The first link of a robot arm is a housing, open below, with a belt inside. This part closes it and holds the elbow's lower bearing. Datum: shoulder axis, underside; x toward the elbow, y to the rear.

- Housing: rebate 7 deep, radii 21.5 (shoulder) and 11 (elbow), 135.5 apart; ceiling at z = 20. Screws come down at (56, 7) and (112, -2.5); seats for 3 mm pins at (64, 7), a slot, and (120, -2.5), round.
- A fixed 36 mm flange passes through at the shoulder.
- Elbow: flanged bearing 8 × 16 × 5, flange 18 × 1.1 uppermost, its top at z = 5.8. Load 466 N radial, 63 N down.
- Belt tensioner: a slide 16.92 × 13 × 3.5, rounded 2.5, centred on (39.8, 3.2) in mid-travel, bottom at z = 4. It moves 4 mm square to the rear face. An M3 pan-head screw, its head 2.4 high, clamps it from below, 4.5 nearer the elbow; an M2 screw pushes it from the rear, through a hole in the housing at z = 5.2, 3.5 nearer the shoulder.
- 0.5 mm free below.
- 300 a year.

The elbow bearing's place must not depend on how the plate fits its rebate. The outline is 0.2 mm smaller all round, and two dowels locate it. Their 2.98 mm holes and the bearing's seat are cut in one set-up. The plate is milled from 6061 and black anodised.

Two bosses rise to 19.7, each with an M3 thread and a dowel hole 8 mm apart. They stay 0.3 mm under the ceiling, so the plate seats on the rebate's rim alone.

The bearing is pressed in from above. Its flange rests on a shoulder at 4.7, so the downward load seats it. The wall round the bearing is 2.8 mm, and 1.55 mm round its flange.

The slide runs in a pocket 3 mm deep and 17 mm wide across its travel. Its clamp screw passes through a slot and is sunk 2.5 mm, clear of what lies below. An M2 thread from the rear edge meets the pocket. The shoulder hole is 37 mm.

The part in build123d (millimetres):

```python
"""Arm plate."""

import math
from build123d import *

UP = (0, 0, 1)
DOWN = (0, 0, -1)
BACK = (0, 1, 0)
PITCH = {2: 0.4, 2.5: 0.45, 3: 0.5, 4: 0.7, 5: 0.8}
CLEAR = {2.5: 2.9, 3: 3.4, 4: 4.5, 5: 5.5}
COUNTERBORE = {2.5: 5, 3: 6, 4: 8, 5: 9.5}
DOWEL_HOLE = 6
DOWEL_PRESS = 2.98  # the reamer for the piece that keeps the dowel
SEAT = 0.015  # comes off the bore of a pressed bearing, N7
EDGE = 0.4  # broken edges
WAVE_WASHER = {16: (12.8, 15.6, 0.2, 0.9), 19: (15.3, 18.6, 0.25, 1)}  # bore, outside, sheet and fitted height, by the bearing's outside
LINK = 135.5
POST_FLANGE = 36
ARM_H = 26
ARM_R = (22.5, 12)
ARM_PLATE_R, ARM_PLATE_T, ARM_PLATE_PLAY = (21.5, 11), 7, 0.2  # the plate is free in its rebate, and two dowels line up the elbow's bearings
ARM_POCKET_H = 20
ARM_BOSSES, ARM_BOSS = [(60, 7), (116, -2.5)], (8, 7)  # each has a screw and a dowel, so far apart
ARM_BOSS_H = ARM_POCKET_H - 0.3  # the bosses stay clear of the housing, so that the plate seats on its rim alone
ELBOW_BEARING, ELBOW_RECESS = (8, 16, 5), 0.8  # 688: the lower one is pressed in up to its flange, the upper slides under a wave washer
BEARING_FLANGE = (18, 1.1)
BEARING_RECESS = 18.5
ELBOW_LIP = (10, 1)  # the housing's hole and thickness over the washer
ELBOW_WASHER_Z = ARM_H - ELBOW_LIP[1] - WAVE_WASHER[ELBOW_BEARING[1]][3]
ELBOW_SPAN = (ELBOW_RECESS + ELBOW_BEARING[2], ELBOW_WASHER_Z - ELBOW_BEARING[2])  # pulley, flange and the shaft's collar fill it between the inner rings
SLIDE_X, SLIDE_Y, SLIDE_TRAVEL, IDLER_Y = 36, 3.5, 4, 4.2  # the middle of the slide's way, and where a belt of the true length sets it
SLIDE_ENDS = (-5, 12)
SLIDE_W = 13
SLIDE_CORNER = 2.5
SLIDE_Z, SLIDE_SCREW_X, SLIDE_SINK = 4, 8, 2.5  # with the arm swung out, the clamp screw is beyond what lies below, and a driver reaches it
TENSION_Z = 5.2


def at(point, way=UP, across=None):
    """The place at point whose Z points along way."""
    return Plane(origin=point, x_dir=across, z_dir=way).location


def polar(radius, angle):
    return radius * math.cos(math.radians(angle)), radius * math.sin(math.radians(angle))


def level(points, z):
    return [(x, y, z) for x, y in points]


def turned(*steps):
    """Half section of a turned shape, from (diameter, height) corners."""
    return Face(Wire.make_polygon([(d / 2, 0, z) for d, z in steps]))


def sink(points, way, *steps):
    """Cuts a round hole of (diameter, depth) corners at each point, going in along way."""
    floor = [(0, steps[-1][1])] if steps[-1][0] else []
    cutter = Solid.revolve(turned((0, 0), *steps, *floor), 360, Axis.Z)
    add([cutter.moved(at(point, way)) for point in points], mode=Mode.SUBTRACT)


def bore(points, way, d, depth):
    sink(points, way, (d, 0), (d, depth))


def socket(points, way, d, depth):
    """A bore with a lead-in, for a bearing, a bush or a spigot."""
    sink(points, way, (d + 2 * EDGE, 0), (d, EDGE), (d, depth))


def drill(points, way, d, depth):
    sink(points, way, (d, 0), (d, depth), (0, depth + 0.3 * d))


def tap(points, way, m, depth):
    """A blind thread, drilled three pitches deeper."""
    core, deep = m - PITCH[m], depth + 3 * PITCH[m]
    sink(points, way, (m, 0), (m, depth), (core, depth), (core, deep), (0, deep + 0.3 * core))


def about(size):
    return -size / 2, size / 2


def link_outline(radii, z=0):
    """Two circles a link apart and their tangents."""
    slant = math.degrees(math.acos((radii[0] - radii[1]) / LINK))
    (ax, ay), (bx, by) = polar(radii[0], slant), polar(radii[1], slant)
    with BuildSketch(Plane.XY.offset(z)) as outline:
        with BuildLine():
            ThreePointArc((ax, ay), (-radii[0], 0), (ax, -ay))
            Line((ax, -ay), (LINK + bx, -by))
            ThreePointArc((LINK + bx, -by), (LINK + radii[1], 0), (LINK + bx, by))
            Line((LINK + bx, by), (ax, ay))
        make_face()
    return outline.sketch


def slide_outline(plane, play=0, travel=0):
    with BuildSketch(plane) as outline:
        with Locations((sum(SLIDE_ENDS) / 2, 0)):
            RectangleRounded(SLIDE_ENDS[1] - SLIDE_ENDS[0] - play, SLIDE_W + travel, SLIDE_CORNER)
    return outline.sketch


ARM_SCREWS, ARM_DOWELS = [[(x + end, y) for x, y in ARM_BOSSES] for end in about(ARM_BOSS[0])]
ARM_TAPER = math.degrees(math.asin((ARM_R[0] - ARM_R[1]) / LINK))
ARM_REAR = Vector(polar(1, 90 - ARM_TAPER))  # square to the link's rear face; these three are in the link's own frame
SLIDE = Location((SLIDE_X, 0, 0), (0, 0, -ARM_TAPER))
TENSION_TIP = SLIDE * at((0, IDLER_Y + SLIDE_W / 2, TENSION_Z), BACK)

shoulder = ELBOW_SPAN[0] - BEARING_FLANGE[1]
with BuildPart() as plate:
    extrude(link_outline([r - ARM_PLATE_PLAY for r in ARM_PLATE_R]), amount=ARM_PLATE_T)
    chamfer(plate.edges().group_by(Axis.Z)[-1], EDGE)
    with BuildSketch():
        with Locations(ARM_BOSSES):
            SlotCenterToCenter(*ARM_BOSS)
    extrude(amount=ARM_BOSS_H)
    tap(level(ARM_SCREWS, ARM_BOSS_H), DOWN, 3, 7)
    drill(level(ARM_DOWELS, ARM_BOSS_H), DOWN, DOWEL_PRESS, DOWEL_HOLE)
    bore([(0, 0, 0)], UP, POST_FLANGE + 1, ARM_PLATE_T)
    bore([(LINK, 0, shoulder)], UP, BEARING_RECESS, ARM_PLATE_T)
    socket([(LINK, 0, shoulder)], DOWN, ELBOW_BEARING[1] - SEAT, shoulder)
    extrude(slide_outline(Plane(SLIDE * Pos(0, SLIDE_Y, SLIDE_Z)), travel=SLIDE_TRAVEL), amount=ARM_PLATE_T, mode=Mode.SUBTRACT)
    for wide, depth in ((CLEAR[3], SLIDE_Z), (COUNTERBORE[3], SLIDE_SINK)):
        with BuildSketch(Plane(SLIDE * Pos(SLIDE_SCREW_X, SLIDE_Y))):
            SlotCenterToCenter(SLIDE_TRAVEL, wide, rotation=90)
        extrude(amount=depth, mode=Mode.SUBTRACT)
    bore([TENSION_TIP.position], ARM_REAR, 2, ARM_PLATE_R[0])

result = plate.part
```
